Two key-operated switches sit in the rear wall of a robot, 100 mm either side of its middle, and each needs a seat behind the wall; that makes 200 seats a year. The wall is 2 mm aluminium, bowed outward on an 1,800 mm radius, with a 50 mm round opening in front of each switch. A switch has a 22 mm threaded neck, held by a nut 27 mm across flats. The taller key stands 17 mm above the seat and must stay behind the wall's outer face, because the bumper beside it gives way. One switch body is 48 mm square and hangs behind the seat. A hand turns the key, in rain and frost.

The seat has to sit just deep enough to hide a 17 mm key, so I set it 18 mm behind the wall's outer face. A shallow channel does this with two bends: its floor carries the switch and its legs stand on the inside of the wall.

It is 2 mm aluminium 5052, the same thickness as the wall, so the two weld without burning through. The legs are 56 mm apart inside, which puts them 3 mm clear of the 50 mm opening above and below and leaves room to turn the 27 mm nut.

The legs rise 15.8 mm: the 18 mm less the wall's 2 mm and 0.2 mm for its bow over the bracket's 56 mm length. Their ends then touch the wall and the weld fills the small gap between. The ends of the channel stay open, so rain drains out. The neck passes through a 22.5 mm hole.

CAD program (FreeCAD, mm):

```python
"""Switch bracket. A channel, welded inside the rear wall by the edges of its legs.
z = 0 is the seat's front, 18 mm behind the wall's outer face; z points out through the wall and y points up.
The 48 mm switch body hangs behind the seat, from z = -2 inward."""

import FreeCAD as App
import Part
from FreeCAD import Vector

PANEL_HOLE = 22.5  # 22 mm panel devices, IEC 60947-5-1
HULL_T = 2
BOW_R = 1800
SWITCH_RECESS = 18
SWITCH_BRACKET = 56


def bore(d, depth):
    return Part.makeCylinder(d / 2, depth, Vector(0, 0, -depth))


def rounded(width, bottom, top, radius):
    """A block along x, from bottom to top, with its two lower long edges rounded."""
    block = Part.makeBox(SWITCH_BRACKET, width, top - bottom, Vector(-SWITCH_BRACKET / 2, -width / 2, bottom))
    edges = [e for e in block.Edges
             if abs(e.CenterOfMass.z - bottom) < 1e-6 and abs(abs(e.CenterOfMass.y) - width / 2) < 1e-6]
    return block.makeFillet(radius, edges)


def behind_wall(width):
    """How far behind the bowed wall's outside a flat piece of this width meets its inside."""
    return HULL_T + width ** 2 / (8 * BOW_R)


half, leg, t = (SWITCH_BRACKET + HULL_T) / 2, SWITCH_RECESS - behind_wall(SWITCH_BRACKET), HULL_T
outside = rounded(2 * half + t, -t, leg, 2 * t)
inside = rounded(2 * half - t, 0, leg, t)
part = outside.cut(inside).cut(bore(PANEL_HOLE, t))

result = part.removeSplitter()
Part.show(result)
```
